- Closes the gap between a robot hand's palm and its moving thumb, and covers the leads inside.
- Datum: the thumb's upright axis; heights from the wrist face.
- Palm side: an opening from 28 to 78 mm high in the palm's front and thumb side, with a seat 0.8 mm below the surface round it. At the back the opening runs out to a side cover. Between 41 and 72 mm high the cover's edge has a rebate 0.8 mm deep and about 4 wide, and along the rebate's far side a groove 1.3 mm wide and 0.6 deeper.
- Thumb side: an oval sleeve, about 34 × 35 mm, from 42.6 to 46.4 mm out from the axis, with a ring 0.4 mm high at its inner end. Outside the covered length it steps out by 1.45 mm.
- Motion: the thumb turns 95° about the upright axis, swings from -33 to 27° and flexes by 64°.
- It must resist these motions as little as possible. No other load.
- -20 to 60 °C, indoors.
- 300 a year.

The thumb moves about three axes, so a sliding cover would open a gap somewhere. A soft folded boot follows all of them. Silicone of 20 Shore A stays flexible at -20 °C.

The wall is about 1.3 mm, which fits under the sleeve's 1.45 mm step. Five folds take up the motion; the fifth runs only along the palm side, as the palm cuts it off elsewhere. They are deepest on the outer side, 4.3 mm near the thumb and about 3 near the palm, because the 95° turn draws that side out most. Above and below they are 1 mm or less. At the end of the turn the outer folds are flat and the rubber itself stretches, by an estimated 45%, which needs a test. Flexion stretches the underside more, because the sleeve's lower edge swings outward and the folds there are shallow. At 49°, where a level thumb's tip meets the palm, about 26 mm of rubber must span 45 mm, a stretch of some 75%. The motions add up: turned fully in front of the palm, swung up by 27° and flexed by 30°, the thumb draws the same rubber out to about 60 mm, a stretch of some 130%. Silicone this soft breaks only at several times that, but its pull on the thumb and its life need a test here too.

The flange is 1.1 mm thick, sits in the palm's seat and in the side cover's rebate, and is bonded in both. A bead also hooks into the side cover's groove. The other end must be bonded to the sleeve: its smooth bore is only about 2% tighter than the ring, which holds well under 1 N, while the stretched rubber pulls with ten or more. Side cover and sleeve are PA12, so the silicone adhesive needs a primer there.

It is moulded between two halves on a mandrel, which is drawn out through the wide flange end.

The model, in build123d:

```python
"""Bellows. z is the height from the wrist face; x and y start at the hand's middle, and the thumb's upright axis stands at PIVOT."""

import math
from functools import cache
from build123d import *

PALM = (  # z, thumb side, little finger side, front, back, fullness of the front and of the back
    (12, -23.2, 23.2, -23.2, 23.2, 2, 2), (17, -23.8, 23.7, -22, 23.4, 2, 2), (22, -26.5, 25.7, -20.7, 23.5, 2.1, 2.1),
    (30, -35.4, 31.6, -18.5, 23.5, 2.4, 2.25), (36, -40, 35.8, -17, 23.5, 2.7, 2.4), (45, -42.6, 39.4, -15.2, 23.3, 3.2, 2.55),
    (60, -43.4, 42, -14, 22.6, 4, 2.9), (75, -43.5, 43, -13.8, 21.8, 4.6, 3.25), (92, -43.5, 43.4, -13.7, 20.6, 5, 3.9),
    (110, -42.8, 42.5, -12.7, 18.8, 5.4, 4.8), (125, -41.8, 40.8, -10.3, 17.1, 5.5, 5.5), (140, -40.6, 39, -8, 15.3, 5.5, 5.7))
PAD_PROUD = 0.3
PAD_SUNK = 0.8
BOOT_FLANGE = ((-48, 81.5, 0), (-8.5, 73.3, 21), (5, 58.7, 17), (3.3, 36.8, 11), (-13, 25.5, 25), (-48, 21.5, 0))
FLANGE_FOOT = ((-31, 10.5), (3, 36), (3, 90), (-31, 90))
PIVOT, THUMB_Z, THUMB_ANGLE = (-11.5, -4.2), 57, 39
SLEEVE = ((40, 19, -15, 23.6), (47, 18.3, -14.8, 22.7), (58, 16.2, -14.2, 21.1), (70, 13.6, -12.4, 18.1), (80, 11.8, -8.5, 14.3), (89, 10, -4, 10.2))
CUFF = 46.4
BOOT_RINGS = (  # at each fold: x and y on the palm's side, x and y on the outer side, lowest and highest z
    (-28.3, -42.8, -54.6, -14.3, 32.8, 72.2), (-21, -37.5, -50.8, -10, 30.8, 72.4), (-14, -32, -47.5, -6.5, 29, 72.6),
    (-7, -26, -45.2, -4.2, 27.5, 73), (0.5, -18, -41.8, -2.2, 26.5, 73.5), (4.5, -9, -37.5, -0.5, 26.2, 74.3))
BOOT_WALL = 1.2
FOLD_DEPTH = (2.3, 3.9, 0.9)
FOLD_SHAPE = ((-0.5, 0, 0), (-0.25, 0.17, -0.11), (-0.11, 0.72, -0.15), (0, 1, 0), (0.11, 0.72, 0.15), (0.25, 0.17, 0.11))  # along a pitch: place, share of the depth, and the inside's shift on the steep outer side
BOOT_LAP, BOOT_BEAD = (4, 41, 72), (1.3, 0.6)  # how far back, and between what heights, it laps over the side cover; width and height of the bead that hooks in there


def polar(r, angle, centre=(0, 0)):
    return centre[0] + r * math.cos(math.radians(angle)), centre[1] + r * math.sin(math.radians(angle))


def outline(corners):
    """A face through corners (u, v) or (u, v, radius)."""
    points, turns = [Vector(c[0], c[1]) for c in corners], []
    for k, (p, c) in enumerate(zip(points, corners)):
        r = c[2] if len(c) > 2 else 0
        a, b = (points[k - 1] - p).normalized(), (points[(k + 1) % len(points)] - p).normalized()
        half = math.radians(a.get_angle(b)) / 2
        turns.append((p + a * r / math.tan(half), p + (a + b).normalized() * (r / math.sin(half) - r), p + b * r / math.tan(half)) if r else (p,))
    edges = [Edge.make_three_point_arc(*t) for t in turns if len(t) > 1]
    edges += [Edge.make_line(t[-1], u[0]) for t, u in zip(turns, turns[1:] + turns[:1]) if (t[-1] - u[0]).length > 1e-6]
    return Face(Wire.combine(edges)[0])


def oblong(u0, u1, v0, v1, r=0):
    return outline([(u0, v0, r), (u1, v0, r), (u1, v1, r), (u0, v1, r)])


def along(axis, sketch, start, end, mode=Mode.ADD):
    """Extrudes a sketch along X (drawn in y, z), Y (drawn in x, z) or Z (drawn in x, y)."""
    low = min(start, end)
    plane, way = {"X": (Plane.YZ.offset(low), (1, 0, 0)), "Y": (Plane.XZ.offset(-low), (0, 1, 0)), "Z": (Plane.XY.offset(low), (0, 0, 1))}[axis]
    sketches = sketch if isinstance(sketch, list) else [sketch]
    return extrude([plane.location * s for s in sketches], amount=abs(end - start), dir=way, mode=mode)


Z = Vector(0, 0, 1)


def blend(rows, z):
    """The row at z, on curves that pass through the given rows and never overshoot them."""
    rates = [[(v - u) / (b[0] - a[0]) for u, v in zip(a, b)] for a, b in zip(rows, rows[1:])]
    slopes = [rates[0], *([2 * p * q / (p + q) if p * q > 0 else 0 for p, q in zip(a, b)] for a, b in zip(rates, rates[1:])), rates[-1]]
    k = min(max(sum(r[0] <= z for r in rows) - 1, 0), len(rows) - 2)
    h = rows[k + 1][0] - rows[k][0]
    t = (z - rows[k][0]) / h
    return [(1 + 2 * t) * (1 - t) ** 2 * a + t * (1 - t) ** 2 * h * p + t * t * (3 - 2 * t) * b + t * t * (t - 1) * h * q
            for a, b, p, q in zip(rows[k], rows[k + 1], slopes[k], slopes[k + 1])]


def steps(start, end, count):
    return [start + (end - start) * k / count for k in range(count + 1)]


def ring(points):
    return Wire([Edge.make_spline(points, periodic=True, parameters=list(range(len(points) + 1)))])


def section(z, x0, x1, y0, y1, front, back, mid=0, count=24):
    """A rounded outline at height z, widest at y = mid. Fullness 2 is an ellipse and 6 nearly square."""
    points = []
    for angle in steps(90, 450, count)[:-1]:
        c, s = polar(1, angle)
        n = back if s > 0 else front
        r = (abs(c) ** n + abs(s) ** n) ** (-1 / n)
        points.append(Vector((x0 + x1) / 2 + (x1 - x0) / 2 * r * c, mid + (y1 - mid if s > 0 else mid - y0) * r * s, z))
    return ring(points)


def palm_row(z, grow):
    row, ahead = blend(PALM, z), blend(PALM, z + 1)
    return [*[row[i] + way * grow * math.hypot(1, ahead[i] - row[i]) for i, way in ((1, -1), (2, 1), (3, -1), (4, 1))], *row[5:]]


@cache
def palm_skin(grow=0):
    """The palm's outer body, or one that lies `grow` outside it."""
    return Solid.make_loft([section(z, *palm_row(z, grow), count=48) for z in steps(PALM[0][0], PALM[-1][0], 24)])


THUMB_FRAME = Plane((*PIVOT, THUMB_Z), x_dir=(*polar(1, THUMB_ANGLE + 90), 0), z_dir=(*polar(-1, THUMB_ANGLE), 0)).location


def boot_ring(row, inset):
    """An upright oval through a row of BOOT_RINGS."""
    near, far, (z0, z1) = Vector(*row[:2]), Vector(*row[2:4]), row[4:]
    across = (near - far).normalized()
    near, far = near - across * inset[0], far + across * inset[1]
    return ring([(near + far) / 2 + (near - far) * c / 2 + Z * ((z0 + z1) / 2 + s * ((z1 - z0) / 2 - inset[2])) for c, s in (polar(1, a) for a in steps(-90, 270, 16)[:-1])])


@cache
def boot_body(wall=0):
    """The bellows' outside, or with `wall` its inside, folded inward at each of BOOT_RINGS but the last."""
    _, w, y0, y1 = blend(SLEEVE, CUFF)
    near, far = ((THUMB_FRAME * Pos(way * w, 0, CUFF)).position for way in (-1, 1))
    rows = [(k, *row) for k, row in enumerate([(near.X, near.Y, far.X, far.Y, THUMB_Z - y1, THUMB_Z - y0), *BOOT_RINGS])]
    places = [(-0.25, 0, 0), (0, 0, 0), (0.25, 0, 0), *[(k + t, fold * (1.2 - k / 10), flank) for k in range(1, len(BOOT_RINGS)) for t, fold, flank in FOLD_SHAPE],
              *[(len(BOOT_RINGS) + t, 0, 0) for t in (-0.5, -0.25, 0, 0.25)[:4 if wall else 3]]]
    sections = []
    for t, fold, flank in places:
        row, outer = blend(rows, t)[1:], blend(rows, t + flank * bool(wall))[3:5]
        sections.append(boot_ring([*row[:2], *outer, *row[4:]], [wall + fold * depth for depth in FOLD_DEPTH]))
    return Solid.make_loft(sections)


def lap_outline(play=0, width=BOOT_LAP[0] + 1):
    back, low, high = BOOT_LAP
    return oblong(back - width - play, back + play, low - play, high + play, 0.5)


@cache
def boot_seat(play=0):
    """What the bellows' flange lies on, with a groove for its bead."""
    with BuildPart() as bead:
        along("X", lap_outline(play, BOOT_BEAD[0]), -50, -30)
        add(palm_skin(-PAD_SUNK - BOOT_BEAD[1] - play), mode=Mode.SUBTRACT)
    with BuildPart() as seat:
        add(palm_skin(-PAD_SUNK - play))
        add(bead.part, mode=Mode.SUBTRACT)
    return seat.part


@cache
def bellows_form():
    with BuildPart() as flange:
        along("Y", outline(BOOT_FLANGE), -30, -0.15)
        along("X", outline(FLANGE_FOOT), -50, 10, Mode.INTERSECT)
        along("X", lap_outline(), -48, -30)
    with BuildPart() as form:
        add(palm_skin(PAD_PROUD))
        add(flange.part, mode=Mode.INTERSECT)
        add(boot_body())
        add(Solid.make_box(50, 50, 9, Plane((-25, -21, CUFF))).moved(THUMB_FRAME), mode=Mode.SUBTRACT)
    return form.part


@cache
def make_bellows():
    with BuildPart() as bellows:
        add(bellows_form())
        add(boot_seat(), mode=Mode.SUBTRACT)
        add(boot_body(BOOT_WALL + 0.1), mode=Mode.SUBTRACT)
    return bellows.part


result = make_bellows()
```
